Eight thyristor modules in a wall-hung voltage stabilizer need cooling. Two conduct at a time and lose 90 W together. The room reaches 40 °C, and the output is cut when the sink reaches 90 °C.

Take the middle of the upright mounting face as datum. The modules stand side by side at a pitch of 24 mm. Each has a base of 20 × 93 mm and two M5 screws, 40 mm above and below the middle. A temperature probe needs an M3 screw 50 mm above it. The sink hangs from a sheet-metal frame that lies on the same face round the modules, by M4 screws at 103 mm to each side and 30 mm up and down.

A 120 mm fan behind the middle blows straight at the sink; count on 25 W/m²K. The air can escape past the left and right ends. There is room for 223 mm of width, 116 mm of height and 48.5 mm of depth behind the face. The fan goes in after the sink, and needs the space behind that to pass in and out sideways. Yearly need: 1,200.

90 W at 25 W/m²K calls for about 0.2 m² of fins if the sink is to stay within 20 K of its air. Twelve fins, 40 mm high and 220 mm long, give 12 × 2 × 40 × 220 mm = 0.21 m², and 90 / (25 × 0.21) = 17 K.

The section is constant, so it is extruded in 6063 and sawn to length. Only the module face is milled, because the bases need a flat seat; drilling and tapping follow in the same set-up.

The fins run level. Air that strikes them from the fan leaves at both open ends. They taper from 2.8 mm at the root to 1.8 mm at the tip, as the heat they carry falls off toward the tip.

The 8 mm base gives an M5 screw 1.6 diameters of thread. With fins at a 10 mm pitch, 5 mm off the middle, the screws at 30, 40 and 50 mm all come out between two fins. Their holes can go right through.

CAD program (build123d, mm):

```python
"""Heat sink. z = 0 is the milled seat of the modules; every screw ends between two fins.

The origin is the middle of the seat, x runs along the fins and y points up. FAN_Z is the height of that middle in the case, and cancels out."""

from build123d import *

FAN_Z = 126
SINK_L, SINK_H, SINK_BASE, FIN_H, FIN_PITCH, FIN_COUNT, FIN_ROOT, FIN_TIP = 220, 114, 8, 40, 10, 12, 2.8, 1.8
FIN_ROOT_R = 1
FIN_TIP_R = 0.7
SINK_SCREW_X = 103
SINK_SCREW_DZ = 30
PROBE_DZ = 50
MODULE_HOLES = 80
MODULE_PITCH = 24
MODULE_X = [(3.5 - k) * MODULE_PITCH for k in range(8)]  # middles of the eight modules


def grid(pitch, count=(2, 2), at=(0, 0)):
    return [(at[0] + (i - (count[0] - 1) / 2) * pitch[0], at[1] + (j - (count[1] - 1) / 2) * pitch[1]) for i in range(count[0]) for j in range(count[1])]


SINK_SCREWS = grid((2 * SINK_SCREW_X, 2 * SINK_SCREW_DZ), at=(0, FAN_Z))
MODULE_SCREWS = grid((MODULE_PITCH, MODULE_HOLES), (len(MODULE_X), 2), (0, FAN_Z))
SINK_THREADS = {d: [(x, z - FAN_Z) for x, z in places] for d, places in ((5, MODULE_SCREWS), (4, SINK_SCREWS), (3, [(0, FAN_Z + PROBE_DZ)]))}

with BuildPart() as sink:
    with BuildSketch(Plane.YZ) as comb:
        Rectangle(SINK_H, SINK_BASE, align=(Align.CENTER, Align.MAX))
        with Locations(*grid((FIN_PITCH, 0), (FIN_COUNT, 1), (0, -SINK_BASE))):
            Polygon((FIN_ROOT / 2, 0), (-FIN_ROOT / 2, 0), (-FIN_TIP / 2, -FIN_H), (FIN_TIP / 2, -FIN_H), align=None)
        fillet(comb.vertices().group_by(Axis.Y)[0], FIN_TIP_R)
        fillet(comb.vertices().group_by(Axis.Y)[-2].sort_by(Axis.X)[2:-2], FIN_ROOT_R)
    extrude(amount=SINK_L / 2, both=True)
    for d, places in SINK_THREADS.items():
        with Locations(*places):
            Hole(d / 2, SINK_BASE + 1)

result = sink.part
```
